Seal the place where a motor's power leads enter its housing, to IP55, for 20,000 motors a year. Datum: the flat seat on the housing, on the axis of the cable outlet.

The seat is made of two housing pieces, and the seam between them crosses it 3.5 mm behind the axis. The lead hole is 7 mm wide, goes through a wall 3.7 mm thick, and lies 1.6 mm ahead of the axis. The outlet above is screwed down on the seat and has a round recess, 14.6 mm across and 1.35 deep, on its axis. Four insulated cores, each 1.7 mm thick, pass through; the metal edge of the hole must not chafe them. The housing gets close to 100 °C. Water can creep along the seam.

The seam runs under the outlet, so a flat washer alone would let water in beneath it. The seal has to reach into the hole itself.

I mould it from NBR as one piece: a flange 14 mm across and 1.8 thick, with a bush on its lower side, set 1.6 mm off centre to meet the hole. The outlet's 1.35 mm recess squeezes the flange by a quarter.

The bush is 7.4 mm across in a 7 mm hole, so it presses 0.2 mm all round and seals inside the seam. It is 3.5 long and stays within the 3.7 mm wall. A 0.3 mm chamfer helps it in.

Its 5.8 mm bore passes the four cores, which bundle to about 4.1 mm, and its 0.8 mm wall keeps them off the metal. NBR is near its limit at 100 °C, so ageing has to be tested.

CAD program (FreeCAD, mm):

```python
"""Outlet gasket. Its bush lines the lead hole and seals in it, inside the seam that runs under the flange."""

import FreeCAD as App
import Part
from FreeCAD import Vector

small_lead_in = 0.3
power_at = 59.5
lead_hole_at = 57.9
lead_hole_d = 7
gasket_out = 14
gasket_in = 5.8
gasket_thick = 1.8
bush_long, bush_squeeze = 3.5, 0.2

gasket = Part.makeCylinder(gasket_out / 2, gasket_thick)

bush_base = Vector(lead_hole_at - power_at, 0, -bush_long)
bush = Part.makeCylinder(lead_hole_d / 2 + bush_squeeze, bush_long, bush_base)
bottom_edge = [e for e in bush.Edges if abs(e.CenterOfMass.z + bush_long) < 1e-6]
bush = bush.makeChamfer(small_lead_in, bottom_edge)

hole = Part.makeCylinder(gasket_in / 2, bush_long + gasket_thick + 2, bush_base - Vector(0, 0, 1))

result = gasket.fuse(bush).removeSplitter().cut(hole).removeSplitter()
Part.show(result)
```
